Closes the gear housing of a robot arm's shoulder and carries the shaft's outer bearing. Measure z from the housing's open face, positive outward, about the shaft's axis.

- Housing: bore 47, outside 57; six M2.5 threads on a 52 circle, the first at 30°.
- Bearing 20 x 32 x 7, from z −5.5 to 1.5. It takes 0.8 kN radially at peak torque.
- Lip seal 20 x 26 x 4 on the turning shaft, outboard of the bearing.
- Ring-shaped sensor board, 38 outside and 1 thick, facing inward with its back at z −5.5. A magnet turns at z −9.
- The next arm link turns at z 7; nothing may touch it.
- Grease stays in; rain and hose water stay out.
- 100 a year.

Everything here is round about one axis, so the cover is turned from 6061. The spigot, 46.96 mm in a 47 mm bore, centres the bearing on the housing.

The bearing is 7 mm wide and the seal 4, more than a plain flange could hold. The flange is therefore 3 mm thick, with a 38 mm boss that rises to z 6 and leaves 1 mm to the turning link. The seal sits in the boss behind a small relief.

An O-ring groove 2 mm wide in the spigot seals the joint. Its floor is 44.6 mm across, which leaves 1.2 mm for a 1.5 mm cord, a squeeze of 20%. The sensor board drops into a recess 0.8 mm deep round the bearing's mouth, so it is centred without screws.

Six 2.7 mm holes are drilled in a jig. One flat is milled on the flange, 26 mm from the axis and midway between two screws.

The model, in build123d:

```python
"""Shoulder cover."""

from functools import cache
from math import cos, radians, sin
from typing import NamedTuple
from build123d import *

WORM_MODULE = 1.5
WORM_D = 17.2
ENCODER_D = 38
HOUSING_WIDTH, JOINT_WIDTH, COVER_SCREWS = 36, 42, 6
JOINT_BEARINGS = (4.5, 30.5)


class JointSize(NamedTuple):
    """The sizes of one arm joint."""
    name: str
    radius: float
    collar_end: float
    teeth: int
    cavity: float
    screw_circle: float

    @property
    def centres(self):
        return (WORM_D + WORM_MODULE * self.teeth) / 2


LARGE = JointSize("Shoulder", radius=28.5, collar_end=56, teeth=28, cavity=47, screw_circle=52)
SLIP = 0.04
CUT = Mode.SUBTRACT
Z = Vector(0, 0, 1)


def polar(radius, angle, about=(0, 0)):
    return about[0] + radius * cos(radians(angle)), about[1] + radius * sin(radians(angle))


def circle_of(diameter, count, start=0):
    return [polar(diameter / 2, start + 360 * k / count) for k in range(count)]


def level(points, z):
    return [(x, y, z) for x, y in points]


def slab(xs, ys, zs, r=0, mode=Mode.ADD, plane=Plane.XY):
    """A block or pocket between the given limits, with upright corners of radius r."""
    size = abs(xs[1] - xs[0]), abs(ys[1] - ys[0])
    with BuildSketch(plane.offset(zs[0])) as outline:
        with Locations((sum(xs) / 2, sum(ys) / 2)):
            RectangleRounded(*size, r) if r else Rectangle(*size)
    extrude(outline.sketch, zs[1] - zs[0], mode=mode)


def both(half):
    return -half, half


def turned(*corners, at=((0, 0, 0),), way=Z, mode=Mode.ADD):
    """A revolved profile at each place; a corner is (diameter, z) or (diameter, z, chamfer)."""
    plain, points = [Vector(c[0] / 2, 0, c[1]) for c in corners], []
    for k, (corner, p) in enumerate(zip(corners, plain)):
        beside = plain[k - 1], plain[(k + 1) % len(plain)]
        points += [p + (q - p).normalized() * corner[2] for q in beside] if len(corner) > 2 else [p]
    solid = Solid.revolve(Face(Wire.make_polygon(points)), 360, Axis.Z)
    add([solid.moved(Plane(p, z_dir=way).location) for p in at], mode=mode)


def disc(d, zs, bore=0, at=((0, 0),), mode=Mode.ADD):
    turned((bore, zs[0]), (d, zs[0]), (d, zs[1]), (bore, zs[1]), at=level(at, 0), mode=mode)


def drill(at, d, depth, way=-Z, lead=0, point=False):
    """Holes from the given mouths, with a lead-in chamfer or the drill's point."""
    mouth = [(d + 2 * lead, 0), (d, lead)] if lead else [(d, 0)]
    turned((0, 0), *mouth, (d, depth), (0, depth + 0.3 * d * point), at=at, way=way, mode=CUT)


COVER_FLANGE, COVER_FLAT, COVER_FLAT_ANGLE = 3, 26, 120


def cover_features(size):
    """Lies on the housing at z = 0; seats for the encoder board, a 6804 bearing, a 20 x 26 seal and an O-ring of 1.5."""
    low, top, spigot, board = JOINT_BEARINGS[1] - HOUSING_WIDTH, JOINT_WIDTH - HOUSING_WIDTH, size.cavity - SLIP, ENCODER_D + 0.1
    turned((32, low, 0.3), (board, low), (board, low - 0.8), (spigot, low - 0.8, 0.5), (spigot, 0), (2 * size.radius, 0),
           (2 * size.radius, COVER_FLANGE, 0.3), (38 - SLIP, COVER_FLANGE), (38 - SLIP, top, 0.5), (26, top, 0.3), (26, low + 7.4),
           (29, low + 7.4), (29, low + 7), (32, low + 7))
    disc(size.cavity + 1, (-3.5, -1.5), size.cavity - 2.4, mode=CUT)
    drill(level(circle_of(size.screw_circle, COVER_SCREWS, 30), COVER_FLANGE), 2.7, COVER_FLANGE)


@cache
def make_shoulder_cover():
    with BuildPart() as cover:
        cover_features(LARGE)
        slab((COVER_FLAT, 2 * COVER_FLAT), both(LARGE.radius), (0, COVER_FLANGE), mode=CUT, plane=Plane.XY.rotated((0, 0, COVER_FLAT_ANGLE)))
    return cover.part


result = make_shoulder_cover()
```
